This is the base of a costume gauntlet's hand plate; wrist link, palm grip and cover all fasten to it. 150 a year.

Datum: middle of the rear edge, underside; x to the thumb, f forward.
- Wrist link: 8 mm thick, mid-height 8, its blade reaching 10 mm to the far side of its pin and 6 mm to the thumb side. It turns on an upright 4 mm pin (head 8 x 1 mm, below) at x −17, f 16, by 20° away from the thumb and 15° towards it, against stops in this piece. The pin slides 14 mm along the link; slid out, the link ends 6 mm ahead of it. The 15° holds slid out; slid in, the blade's thumb side widens from 6 mm at f 11 to 10 mm at the rear edge, and stops the turn towards the thumb at 2°.
- Grip, below: 2.2 mm screws at x ±9 and ±32, 3 mm pegs at ±22, all at f 49.5.
- Cover, at height 16: M3 screws at x ±42.3, f 45; peg holes at ±42.3, f 22. Five ribs at 20 mm pitch.
- Trim bar: 94 long, f 51 to 61.3, heights 6.4 to 16; 4.6 mm studs show in front at x ±10 and ±30, height 13.4.
- Inside: a plug, 13 x 26 x 8 mm, and leads.
- Load: 50 N at the front edge.

I make it a shallow box, open on top: 94 x 64 x 16 mm with a 2 mm floor and 2.4 mm walls. Plug, leads and trim bar drop in before the cover closes it. PLA prints such a flat floor with little warping, and the floor lies on the bed.

The link runs in a solid block with an 8.6 mm high slot, which leaves 3.7 mm above and below. Flared faces at the slot's mouth are the turn's stops. With the hand slid out only 22 mm of link stays inside, so 50 N at the teeth's tips, 50 mm ahead of the link's end, loads the slot's mouth with 50 x 50 / 22 = 114 N and the slot at the link's end with 164 N. That is why the block runs the full height, and why two ribs tie it to the grip's pad.

The pad thickens the floor to 4.4 mm under the grip's screws. Posts of 8.4 mm take M3 inserts and carry the cover's pegs.

Five teeth in front continue the cover's ribs and reach f 72.

CAD program (CadQuery, mm):

```python
"""Lower plate. The origin is the brief's datum, but y runs backwards: y = -f."""

from math import cos, radians, sin, tan
import cadquery as cq

SIDES = (1, -1)
WALL = 2.4
PLAY, LEAD_IN = 0.3, 0.5
PEG_D, PEG_H = 3, 1.8
SCREW_CLEAR = 2.5
INSERT_HOLE = 4
LINK_W = 20
LINK_T = 8
BLADE_EDGE = 6
PIN_HEAD = (8, 1)
PIVOT_HOLE = 4.2
YAW_IN, YAW_OUT = -20, 15  # degrees, positive towards the thumb; the blade's taper stops the plate at 2 slid in, and lets it reach 15 slid out
HAND_PIVOT = (-17, -16, 8)
SOCKET_WALL = [(-21.5, 16), (-15.5, 2), (-15.5, -22), (17.5, -22), (11, 0), (14.5, 16)]  # round the link, about that pivot
PLATE_CORNER = 3.5
HEEL = 4
PLATE_HALF = 47
PLATE_FRONT = -64
LOWER_H = 16
FLOOR = 2
RIB_PITCH = 20
TOOTH = [(1.5, -72), (5.2, -67), (5.2, PLATE_FRONT + 2)]
SHORT_TOOTH = [(1, -66.5), (2.4, PLATE_FRONT)]
PLATE_SCREWS = [(s * 42.3, -45) for s in SIDES]
PLATE_PEGS = [(s * 42.3, -22) for s in SIDES]
INSERT_FRONT, INSERT_REAR, INSERT_SEAT, STUD_D, STUD_Z = -61.5, -51, 6.4, 4.6, 13.4
GRIP_FRONT = -56
GRIP_DEPTH = 13
GRIP_Y, GRIP_PAD = GRIP_FRONT + GRIP_DEPTH / 2, 4.4
GRIP_SCREWS = [(s * x, GRIP_Y) for x in (9, 32) for s in SIDES]
GRIP_PEGS = [(s * 22, GRIP_Y) for s in SIDES]
FLOOR_RIBS, FLOOR_RIB_W, FLOOR_RIB_H = (-30.7, -1.3), 3.6, 11
HAND_WAY = (-41, LOWER_H - 2)


def block(x0, x1, y0, y1, z0, z1):
    return cq.Workplane().box(x1 - x0, y1 - y0, z1 - z0, centered=False).translate((x0, y0, z0))


def posts(d, places, z0, z1):
    return cq.Workplane(origin=(0, 0, z0)).pushPoints(places).circle(d / 2).extrude(z1 - z0)


def prism(plane, origin, points, amount, both=False):
    return cq.Workplane(plane, origin=origin).polyline(points).close().extrude(amount, both=both)


def bore(d, at, mouth, end):
    """A hole with a lead-in at its mouth."""
    neck = mouth + (LEAD_IN if end > mouth else -LEAD_IN)
    profile = [(0, mouth), (d / 2 + LEAD_IN, mouth), (d / 2, neck), (d / 2, end), (0, end)]
    return cq.Workplane("XZ").polyline(profile).close().revolve(360, (0, 0, 0), (0, 1, 0)).translate((*at, 0))


def both_sides(points):
    """A whole outline from its half at +x."""
    return [*points, *((-x, y) for x, y in reversed(points))]


def turned(x, y, degrees):
    a = radians(degrees)
    return (x * cos(a) - y * sin(a), x * sin(a) + y * cos(a))


RIBS = [k * RIB_PITCH for k in range(-2, 3)]
CHANNELS = [x + RIB_PITCH / 2 for x in RIBS[:-1]]


def finger(x, half, edge):
    """The plan of the rib or tooth at x from its half outline; the two outer ones run out to the plate's edge."""
    if abs(x) < RIBS[-1]:
        return [(x + w, y) for w, y in both_sides(half)]
    (tip_w, tip), (_, root), end = half[0], half[1], half[-1][1]
    side = 1 if x > 0 else -1
    plan = [(abs(x) + tip_w + 1, tip), (edge, root), (edge, end), *((abs(x) - w, y) for w, y in reversed(half))]
    return [(side * w, y) for w, y in plan][::side]


x, y, z = HAND_PIVOT
plate = block(-PLATE_HALF, PLATE_HALF, PLATE_FRONT, 0, 0, LOWER_H)
blunt = [(TOOTH[0][0], TOOTH[0][1] + 2), (TOOTH[1][0], TOOTH[1][1] + 1.2), TOOTH[2]]
for rib in RIBS:
    sections = [
        cq.Wire.makePolygon([cq.Vector(u, v, h) for u, v in finger(rib, half, PLATE_HALF)], close=True)
        for h, half in ((0, blunt), (LOWER_H / 2, TOOTH), (LOWER_H, blunt))
    ]
    plate = plate.union(cq.Workplane(obj=cq.Solid.makeLoft(sections, True)))
for channel in CHANNELS:
    plate = plate.union(prism("XY", (channel, 0, 0), both_sides(SHORT_TOOTH), STUD_Z - STUD_D / 2 - 0.4))

# The room inside follows the bevel of the heel and the rear corners
room = [(INSERT_FRONT, FLOOR), (-HEEL - 1.4, FLOOR), (-WALL, HEEL + 1), (-WALL, LOWER_H), (INSERT_FRONT, LOWER_H)]
plate = plate.cut(prism("YZ", (0, 0, 0), room, PLATE_HALF - WALL, both=True))
plate = plate.union(posts(PLATE_CORNER, [(s * (PLATE_HALF - WALL - 0.6), -WALL - 0.6) for s in SIDES], FLOOR, LOWER_H))
for x0, x1 in ((-PLATE_HALF, x + SOCKET_WALL[0][0]), (x + SOCKET_WALL[-1][0], PLATE_HALF)):
    plate = plate.cut(prism("YZ", (x0, 0, 0), [(0, 0), (0, HEEL), (-HEEL, 0)], x1 - x0))
for side in SIDES:
    corner = [(side * PLATE_HALF, -PLATE_CORNER), (side * PLATE_HALF, 0), (side * (PLATE_HALF - PLATE_CORNER), 0)]
    plate = plate.cut(prism("XY", (0, 0, 0), corner, LOWER_H))
plate = plate.union(posts(8.4, PLATE_SCREWS + PLATE_PEGS, FLOOR, LOWER_H))
for at in PLATE_SCREWS:
    plate = plate.cut(bore(INSERT_HOLE, at, LOWER_H, LOWER_H - 6))
peg = cq.Workplane().circle(PEG_D / 2).extrude(PEG_H).faces(">Z").chamfer(LEAD_IN)
for at in PLATE_PEGS:
    plate = plate.union(peg.translate((*at, LOWER_H)))

# Seat and windows for the trim bar
plate = plate.cut(block(-PLATE_HALF, PLATE_HALF, INSERT_FRONT, INSERT_REAR + 0.3, INSERT_SEAT, LOWER_H))
for channel in CHANNELS:
    stud = cq.Workplane("XZ", origin=(channel, PLATE_FRONT, STUD_Z)).circle(STUD_D / 2 + 0.2).extrude(PLATE_FRONT - INSERT_FRONT)
    plate = plate.cut(stud)
    plate = plate.cut(block(channel - STUD_D / 2 - 0.2, channel + STUD_D / 2 + 0.2, PLATE_FRONT, INSERT_FRONT, STUD_Z, LOWER_H))

# Socket for the wrist link, open at both ends; the two flared faces of its mouth are the stops
plate = plate.union(prism("XY", (x, y, 0), SOCKET_WALL, LOWER_H))
end = SOCKET_WALL[2][1]
far = [turned(-LINK_W / 2, v, -YAW_IN) for v in (24, 8)]
thumb = [turned(BLADE_EDGE, v, -YAW_OUT) for v in (3, 24)]
room = [*far, (far[1][0], end), (BLADE_EDGE + 0.8 + end * tan(radians(YAW_IN)), end), *thumb]
plate = plate.cut(prism("XY", HAND_PIVOT, room, LINK_T / 2 + PLAY, both=True))
plate = plate.cut(bore(PIVOT_HOLE, (x, y), PIN_HEAD[1], LOWER_H))
plate = plate.cut(posts(PIN_HEAD[0] + 2 * PLAY, [(x, y)], 0, PIN_HEAD[1]))

# Ways for the leads: in at the rear, out at the thumb side
plate = plate.cut(block(HAND_WAY[0] - 1.8, HAND_WAY[0] + 1.8, -WALL - 3, 0, HAND_WAY[1] - 2, LOWER_H))
plate = plate.cut(block(PLATE_HALF - WALL, PLATE_HALF, -14.5, -7.5, LOWER_H - 3.5, LOWER_H))

# A pad over the grip, and two ribs from it to the socket
back = GRIP_FRONT + GRIP_DEPTH + 1
plate = plate.union(block(-PLATE_HALF, PLATE_HALF, INSERT_FRONT, back, FLOOR, GRIP_PAD))
for rib in FLOOR_RIBS:
    profile = [(back - 4, FLOOR), (y + end, FLOOR), (y + end, FLOOR_RIB_H), (back - 4, GRIP_PAD)]
    plate = plate.union(prism("YZ", (rib, 0, 0), profile, FLOOR_RIB_W / 2, both=True))
plate = plate.cut(posts(SCREW_CLEAR + PLAY, GRIP_SCREWS, 0, GRIP_PAD))

# A hole that locates the piece, and a slot that clocks it
plate = plate.cut(posts(PEG_D + PLAY, GRIP_PEGS[:1], 0, PEG_H + 0.6))
plate = plate.cut(cq.Workplane().center(*GRIP_PEGS[1]).slot2D(1.2 + PEG_D + PLAY, PEG_D + PLAY).extrude(PEG_H + 0.6))

result = plate
```
